Nine of these form the tread of a 65 mm mecanum wheel, and a robot has four wheels, so we need 72,000 a year.

Each sits on a hard nylon core that turns freely on a steel pin. The core is 26.8 mm long, 6.7 mm across in the middle and 6.2 mm at its ends. Its axis lies 26.3 mm from the wheel's axle at its middle, and at 45 degrees to it. All sizes here are from the core's middle.

The rims begin 13.6 mm to each side; only the core may touch them. They leave a room 12.9 mm across at 6.25 mm from the middle, narrowing to 11 mm at 12.5 mm.

One roller at a time may carry a whole wheel: 5 N at rest, 15 N over bumps. It runs on printed mats and school floors, must not mark them, and has to grip.

The wheel must roll as a circle although its tread is nine leaning barrels, so the profile follows from geometry. In the middle the radius is 32.5 - 26.3 = 6.2 mm. At the end, 12.5 mm along the axis, the axis is √(26.3² + 8.84²) = 27.75 mm from the axle. An end radius of 4.9 mm, leaning there, adds about 4.77 mm: 32.5 mm again. An arc joins the three points.

At 25 mm long the tread ends 0.9 mm before the core does, so the core alone meets the rims. The barrel keeps 0.5 to 0.6 mm from them all round.

Grip without marks asks for a soft skin, and 72,000 a year pays for moulding TPE straight over the core, with no glue. The skin is 2.85 mm thick in the middle and about 1.8 mm at the ends. The mould parts at the largest diameter, so both halves pull off along the axis. The end edges are rounded by 0.5 mm.

The model, in CadQuery:

```python
"""Roller."""

import cadquery as cq

ROLLER_R = 6.2
ROLLER_END_R = 4.9
ROLLER_L = 25
CORE_D, CORE_L = 6.4, 26.8

core = (
    cq.Workplane("XZ")
    .polyline([
        (0, -CORE_L / 2),
        (CORE_D / 2 - 0.1, -CORE_L / 2),
        (CORE_D / 2 + 0.15, 0),
        (CORE_D / 2 - 0.1, CORE_L / 2),
        (0, CORE_L / 2),
    ])
    .close()
    .revolve(360, (0, 0, 0), (0, 1, 0))
)

half = ROLLER_L / 2
roller = (
    cq.Workplane("XZ")
    .moveTo(ROLLER_END_R, -half)
    .threePointArc((ROLLER_R, 0), (ROLLER_END_R, half))
    .lineTo(0, half)
    .lineTo(0, -half)
    .close()
    .revolve(360, (0, 0, 0), (0, 1, 0))
    .faces("|Z")
    .edges("%CIRCLE")
    .fillet(0.5)
    .cut(core)
)

result = roller
```
